Two mock headlamps sit on the roof bar of a toy vehicle. They are not lit, but should catch the light like real ones.

- The bar is 7.8 mm thick and 7.4 mm high. Each lamp sits in a 4.9 mm hole, counterbored 6.2 mm wide and 0.8 mm deep at both faces.
- The lamp hides that counterbore.
- The next hole is 8 mm to the side and must stay usable, so the lamp keeps within 4.9 mm of its own axis.
- It pushes in by hand and stays in when the vehicle is shaken or turned over.
- Nothing may stick out behind the bar.
- 120,000 a year, for indoor play.

Clear polycarbonate gives the glassy look and is tough enough for a press fit, where a brittle clear plastic could crack. The piece is injection moulded in one, lamp and stud together.

The stud is 4 mm long, so it ends well inside the bar. It is oval, 4.99 by 4.8 mm. It is therefore 0.09 mm tight across one direction only, and the hole can give in the other. A bore from its end leaves walls of about 1.1 mm, close to the rest of the piece, and a 0.3 mm chamfer starts it in the hole.

In front, a rim 7.8 mm wide and 1.2 mm thick covers the counterbore and stops the stud. A ring rises from it to 3.4 mm and forms an open cup like a reflector. The mould parts under the rim and needs no slides.

The part in FreeCAD (millimetres):

```python
"""Lamp lens."""

import math
import FreeCAD as App
import Part
from FreeCAD import Vector

DRAFT = 0.6  # degrees that the wall of the stud's bore leans, so that it comes off its core pin
PIN_D, PIN_GRIP = 4.8, 4.99  # the oval stud's narrow and wide way; only the wide way is tight, by 0.09 in the 4.9 hole
LENS_D, LENS_L, LENS_STUD = 7.8, 3.4, 4


def turned(*profile):
    """A solid of revolution about z, from (radius, z) corners."""
    points = [Vector(r, 0, z) for r, z in profile]
    face = Part.Face(Part.makePolygon(points + points[:1]))
    return face.revolve(Vector(0, 0, 0), Vector(0, 0, 1), 360)


def post(diameter, root, tip):
    """A round boss or core pin on the z axis that narrows from its root to its tip."""
    slope = abs(tip - root) * math.tan(math.radians(DRAFT))
    return turned((0, root), (diameter / 2, root), (diameter / 2 - slope, tip), (0, tip))


def slot(length, width, z):
    """A face with round ends, long way along x, at height z."""
    r = width / 2
    x = length / 2 - r
    a, b = Vector(-x, -r, z), Vector(x, -r, z)
    c, d = Vector(x, r, z), Vector(-x, r, z)
    return Part.Face(Part.Wire([
        Part.LineSegment(a, b).toShape(),
        Part.Arc(b, Vector(x + r, 0, z), c).toShape(),
        Part.LineSegment(c, d).toShape(),
        Part.Arc(d, Vector(-x - r, 0, z), a).toShape(),
    ]))


rim = LENS_D / 2
lens = slot(PIN_GRIP, PIN_D, -LENS_STUD).extrude(Vector(0, 0, LENS_STUD))
lens = lens.makeChamfer(0.3, [e for e in lens.Edges if e.CenterOfMass.z < -LENS_STUD + 0.01])
lens = lens.cut(post(PIN_D - 2.2, -LENS_STUD, 0))
lens = lens.fuse(turned((0, 0), (rim, 0), (rim, 1.2), (rim - 0.4, 1.2), (rim - 0.45, LENS_L), (2.4, LENS_L), (2.35, 1.2), (0, 1.2)))

result = lens.removeSplitter()
Part.show(result)
```
